A screw actuator tilts a hospital bed, and this part anchors its lower end to the stand's steel base plate. Taking the pin's axis as datum, the plate's top lies 25 mm below. The actuator ends in a fork 30 mm wide with a 13 mm slot, which is open for 22 mm past the pin; the pin is 12 mm across. In use the actuator leans 5 to 10° from upright. It pushes or pulls with 10 kN and may have to hold 18 kN at rest. The stand is indoors and gets wiped down. We need 80 a year.

The fork's slot sets the thickness: 12 mm plate leaves 1 mm of play in the 13 mm slot. I cut the lug by laser from S235, which welds readily to the base plate, and drill the pin's hole to 12.1 mm in a jig.

The end is round, 15 mm in radius about the pin, so it stays 7 mm short of the slot's floor as the actuator swings. Across the hole 20.9 x 12 mm of steel remains. Holding 18 kN, that section sees 72 MPa, and the pin presses on the bore with 125 MPa; S235 yields at 235.

From the round end the sides run straight out to a foot 56 mm long. The longer foot gives the weld length along the direction in which the actuator leans.

The model, in build123d:

```python
"""Pitch lug."""

import math
from build123d import *

PLATE = 12  # the frames' plates
BASE_TOP = 120
PITCH_FOOT_Z = 145
EYE_PIN = 12
LUG_R = 15
DOWN = (Align.CENTER, Align.CENTER, Align.MAX)


def polar(r, angle):
    return r * math.cos(math.radians(angle)), r * math.sin(math.radians(angle))


def drill(places, d, depth):
    """Holes from each place down its z."""
    with Locations(*[p * Pos(0, 0, 0.2) for p in places]):
        Cylinder(d / 2, depth + 0.2, align=DOWN, mode=Mode.SUBTRACT)


def eye_plate(foot_half, reach, r):
    """Tapers from a foot at y = -reach to a round end about the origin."""
    with BuildPart() as piece:
        far = math.hypot(foot_half, reach)
        angle = math.degrees(math.acos(r / far) - math.atan2(reach, foot_half))
        x, y = polar(r, angle)
        with BuildSketch():
            with BuildLine():
                Polyline((-x, y), (-foot_half, -reach), (foot_half, -reach), (x, y))
                ThreePointArc((x, y), (0, r), (-x, y))
            make_face()
        extrude(amount=PLATE)
    return piece.part


foot_half = 28
reach = PITCH_FOOT_Z - BASE_TOP

with BuildPart() as piece:
    add(eye_plate(foot_half, reach, LUG_R))
    drill([Pos(0, 0, PLATE)], EYE_PIN + 0.1, PLATE)

result = piece.part
```
